The cabinet of a wafer prober draws its cooling air through slots in the floor. A foam mat lies over them, and we need the piece that holds it down. It must come off for cleaning.

Datum: the middle of the slot field, on the floor's upper face.

- Slots: 25, each 60 mm along x and 6 mm along y, spaced 25 mm from y = -300 to +300.
- Mat: 102 x 630 mm, 9 mm thick when free. It should be squeezed to about 6.5 mm.
- Four M3 standoffs at x = ±45, y = ±157.5. Their tops are 6.48 mm above the floor, and the mat has holes round them.

The only load is the foam's push. Air must pass freely, but not round the mat's edge. The place is dry, at 18 to 28 °C. We build 150 a year.

A flat frame is enough: the standoffs set the squeeze, so it needs no bends. It is laser cut from 1.52 mm galvanised sheet, which needs no paint in dry air.

The outline matches the mat, 102 x 630 mm, so the whole edge is pressed down. Four windows of 64 x 143.5 mm leave the 60 mm slots free at the sides. The 7 mm end bars lie beyond the last slots, which end at y = ±303. Three cross bars, 14 mm wide, keep the foam from bulging up. The middle one covers one slot and the others part of one each, but air spreads sideways through the foam.

Two cross bars are in line with the four 3.4 mm screw holes, so they tie the long sides together where these are held. The ends reach 157.5 mm past the screws and will bow up a little. They can't leave the mat, because the foam pushes only while it is squeezed. All corners have a 5 mm radius.

The part in OpenSCAD (millimetres):

```openscad
// Filter frame. The origin is over the middle of the slot field, on the frame's underside:
// z = 0 lies on the standoffs' tops, 6.48 above the floor.

$fn = 96;

SHEET = 1.52;
CLEARANCE_3 = 3.4;
FILTER_W = 80;
FILTER_L = 630;

eps = 0.01;

// Rectangle u by v about the origin, with corner radius r.
module rounded_rectangle(u, v, r) {
    offset(r) square([u - 2 * r, v - 2 * r], center = true);
}

difference() {
    linear_extrude(SHEET)
        rounded_rectangle(FILTER_W + 22, FILTER_L, 5);

    for (k = [0 : 3])
        translate([0, (k - 1.5) * FILTER_L / 4, -eps])
            linear_extrude(SHEET + 2 * eps)
                rounded_rectangle(FILTER_W - 16, FILTER_L / 4 - 14, 5);

    for (x = [-1, 1] * (FILTER_W + 10) / 2, y = [-1, 1] * FILTER_L / 4)
        translate([x, y, -eps])
            cylinder(d = CLEARANCE_3, h = SHEET + 2 * eps);
}
```
